Cables enter a robot's hollow forearm from behind, through the middle of a gear wheel that turns 300° either way. They must not rub on it.

Distances run inward from the outer face of the fixed gear cover, along the forearm's axis:

- Wheel: bore 68 mm, from 3 to 91 mm deep.
- Behind it the hollow shaft, which turns with the wheel: bore 82 mm, widening from about 138 mm on.
- Cover: an opening of 84 mm, with three M5 threads on a 112 mm circle around it.
- The bundle is a 17 mm harness and two 6 mm lines, with plugs that need all the room they can get.
- A steel bracket for the cable clamps is to be screwed on outside: two M6 screws, 41.5 mm to one side of the axis and 20 mm apart, reaching 6 mm in.

No load but the cables. Yearly need: 100.

The part stands still inside a turning wheel, so it is a thin tube on a flange, turned from 6061 hollow bar. It carries only cables, and aluminium is enough.

The tube is 65 mm outside, which leaves 1.5 mm all round in the wheel's 68 mm bore. A wall of 3.5 mm keeps 58 mm open for the bundle and its plugs. It reaches 140 mm in, 49 mm past the wheel, and so ends where the shaft's bore begins to widen and the cables have room to move. Its edges are chamfered.

The flange is 124 mm across to cover the 84 mm opening and reach the three M5 screws. It is 8 mm thick, so the bracket's two M6 screws hold in it directly and end 2 mm short of its inner face. Nothing then sticks out toward the wheel.

CAD program (FreeCAD, mm):

```python
"""Guide tube. Its z runs outward from its inner end, so the gear cover's outer face lies at z = 140."""

import math
import FreeCAD as App
import Part
from FreeCAD import Vector

LEAD = 0.5
CLEAR = {5: 5.5}  # ISO 273, medium
BRACKET_FEET = [(-24, -10), (-24, 10)]
BRACKET_CORNER = (17.5, 0)  # the bracket is turned by 180 degrees about it

TUBE_D, TUBE_LONG = 65, 140  # keeps the harness off the turning roll wheel
FLANGE_D, GRIP = 124, 8
BORE_D = 58
LENGTH = TUBE_LONG + GRIP


def polar(r, angle, u=0, v=0):
    return u + r * math.cos(math.radians(angle)), v + r * math.sin(math.radians(angle))


def circle_of(d, count, start=0):
    return [polar(d / 2, start + k * 360 / count) for k in range(count)]


def spun(profile):
    """A body of revolution from corners (radius, level)."""
    points = [Vector(r, 0, z) for r, z in profile]
    face = Part.Face(Part.makePolygon(points + points[:1]))
    return face.revolve(Vector(0, 0, 0), Vector(0, 0, 1), 360)


def holes(points, d):
    """Holes through the flange."""
    return [Part.makeCylinder(d / 2, GRIP + 2, Vector(x, y, TUBE_LONG - 1)) for x, y in points]


blank = spun([
    (TUBE_D / 2 - LEAD, 0),
    (TUBE_D / 2, LEAD),
    (TUBE_D / 2, TUBE_LONG),
    (FLANGE_D / 2 - LEAD, TUBE_LONG),
    (FLANGE_D / 2, TUBE_LONG + LEAD),
    (FLANGE_D / 2, LENGTH - LEAD),
    (FLANGE_D / 2 - LEAD, LENGTH),
    (BORE_D / 2 + LEAD, LENGTH),
    (BORE_D / 2, LENGTH - LEAD),
    (BORE_D / 2, LEAD),
    (BORE_D / 2 + LEAD, 0),
])

screw_holes = holes(circle_of(112, 3, 60), CLEAR[5])
feet = [(BRACKET_CORNER[0] - u, BRACKET_CORNER[1] - v) for u, v in BRACKET_FEET]
bracket_screws = holes(feet, 6)

result = blank.cut(screw_holes + bracket_screws)
Part.show(result)
```
